Datum: middle of the plate's lower edge; y sideways, z up.
- Joins a cantilever arm to the lift carriage of a mobile machine.
- Behind: two upright side plates, 12 mm thick, 390 mm high, centred at y ±111. Each has a toe at its foot, 12 mm high and 12 mm long, inner faces 210 mm apart, for the arm to stand on during fitting. Their front edges have M6 threads at z 30 to 370, every 68 mm.
- In front: the arm, a tube 150 mm wide and 200 mm high, from z 105 to 305, with two 8 mm ribs above it, centred at y ±61, up to z 385.
- Also behind: a chain anchor with four M8 threads, 22 mm apart in y and 34 in z, centred at y -43.2, z 68.6.
- Loads: 2.1 kN m from the arm; chain pull 4.25 kN.
- 60 a year.

The plate has to pass the arm's moment into twelve screws and still be easy to hang. It is 12 mm S235, cut by laser, 240 x 390 mm, with the arm welded to its front.

The top pair of screws carries most: 2.1 kN m shared by height over the six rows gives about 1.2 kN a screw, little for M6. Between the ribs and these screws the plate bends over 46 mm, at about 43 MPa.

Both lower corners are notched, 12 mm high. The notches sit on the side plates' toes, so the arm's weight rests there while the screws go in. With 0.3 mm of play at each side, the toes also centre it. They don't stop the arm from tipping forward: a hoist has to hold it level until all twelve screws are tight.

Clearance holes of 6.6 and 9 mm match the side plates and the chain anchor. The chain then pulls directly on the plate that carries the arm.

CAD program (OpenSCAD, mm):

```openscad
/* Front plate, drawn lying flat: x is the brief's y (sideways), y is the brief's z (up).

The origin is the brief's datum, on the back face; z runs through the thickness toward the arm. */

$fn = 96;

DECK_TOP = 270;
FOOT_T = 12;
COLUMN = 140;
COLUMN_L = 2470;
COLUMN_Z = DECK_TOP + FOOT_T;
CAP_Z = COLUMN_Z + COLUMN_L;
CAP_T = 12;
LIFT_RAIL_TOP = 30;  // size 20, flanged blocks
STRIP_SEAT = 5;
RAIL_Y = COLUMN / 2 + STRIP_SEAT;
CHAIN_PITCH = 15.875;
SPROCKET_TEETH = 17;
SPROCKET_R = CHAIN_PITCH / 2 / sin(180 / SPROCKET_TEETH);
LIFT_BOX_LOW = 86;  // NMRV 075
LIFT_Z = CAP_Z + CAP_T + LIFT_BOX_LOW;
CARRIAGE_Z = 1440;
CARRIAGE_H = 390;
SIDE_T = 12;
SIDE_Y = RAIL_Y + LIFT_RAIL_TOP;
CARRIAGE_W = 2 * (SIDE_Y + SIDE_T);
CROSS_W = CARRIAGE_W + 6;  // the plate's width, 3 mm past each side plate
FRONT_T = 12;
TOE_H = 12;
TOE_PLAY = 0.3;
FRONT_SCREWS = [30, 98, 166, 234, 302, 370];
// the anchor takes the place of five links, and a connecting link pins each end of the chain to it
ANCHOR_LINK = 82;
ANCHOR_SPAN = 5;
ANCHOR_HOLES = [22, 34];
ANCHOR_Z = LIFT_Z - (ANCHOR_LINK + ANCHOR_SPAN / 2) * CHAIN_PITCH;
CLEAR_6 = 6.6;
CLEAR_8 = 9;
eps = 0.01;

function grid(a, b, x = 0, y = 0) =
    [for (i = [-1, 1], j = [-1, 1]) [x + i * a / 2, y + j * b / 2]];

module holes(d, places) {
    for (p = places)
        translate(p) circle(d = d);
}

EDGE_Y = [-SIDE_Y - SIDE_T / 2, SIDE_Y + SIDE_T / 2];
ANCHOR_BOLTS = grid(ANCHOR_HOLES[0], ANCHOR_HOLES[1], -SPROCKET_R, ANCHOR_Z);

module front() {
    linear_extrude(FRONT_T)
        difference() {
            translate([-CROSS_W / 2, 0]) square([CROSS_W, CARRIAGE_H]);
            for (side = [0, 1])
                mirror([side, 0])
                    translate([SIDE_Y - TOE_PLAY, -eps])
                        square([CROSS_W / 2, TOE_H + eps]);
            holes(CLEAR_6, [for (y = EDGE_Y, z = FRONT_SCREWS) [y, z]]);
            holes(CLEAR_8, [for (p = ANCHOR_BOLTS) [p[0], p[1] - CARRIAGE_Z]]);
        }
}

front();
```
